At each corner of a robot's load deck a vertical steel tube takes a drip pole. The tube is fixed at its top. When someone pulls the pole, its lower part kicks sideways, and this piece must tie it to the deck's skirt. A deck's four corners are mirror images, and there are 600 of them to equip each year.

Datum: the deck's centre, seen from above. At one corner the tube is 25 mm in diameter at x 223, y 204. The skirt's inner faces are at x 242.5 and y 225.5, with a 23.5 mm inside corner radius. Skirt and tube are both mild steel.

The force at this level is 520 N, in any horizontal direction. The place is indoors and out of sight, but gets splashed when the floor is mopped.

A force that lies in one plane suits a flat plate loaded edgewise. This one is 1.5 mm S235, laser-cut, welded to tube and skirt, and powder coated with them against splashes.

Its outline follows the skirt's inside corner with 0.1 mm to spare, so it reaches both walls and can push or pull in either direction. A 25.2 mm hole surrounds the tube. The inner edges lie at x 207 and y 187, which closes the ring round the tube.

The narrowest cut through the hole leaves 3.4 + 6.7 mm of sheet. If that alone takes the force, the stress is 520 / (10.1 × 1.5) = 34 MPa.

There are no bends and no countersinks, so the piece is the same from both faces. Turned over, it fits the mirrored corners, and one drawing covers all four.

The model, in OpenSCAD:

```openscad
// Socket stay.

$fn = 192;

SHEET = 1.5;
SEAM = 0.1;  // gap to the skirt's inner faces, and all round the tube
DECK_L = 488;
DECK_W = 454;
DECK_R = 25;
SOCKET_X = 223;
SOCKET_Y = 204;
SOCKET_D = 25;
STAY_X = 207;
STAY_Y = 187;

// A rounded rectangle with round holes: holes is a list of [diameter, places].
module pierced(width, height, radius, holes) {
    difference() {
        offset(r = radius)
            square([width - 2 * radius, height - 2 * radius], center = true);
        for (hole = holes, place = hole[1])
            translate(place)
                circle(d = hole[0]);
    }
}

inset = SHEET + SEAM;

linear_extrude(height = SHEET)
    intersection() {
        pierced(DECK_L - 2 * inset, DECK_W - 2 * inset, DECK_R - inset,
                [[SOCKET_D + 2 * SEAM, [[SOCKET_X, SOCKET_Y]]]]);
        translate([STAY_X, STAY_Y])
            square([DECK_L, DECK_W]);
    }
```
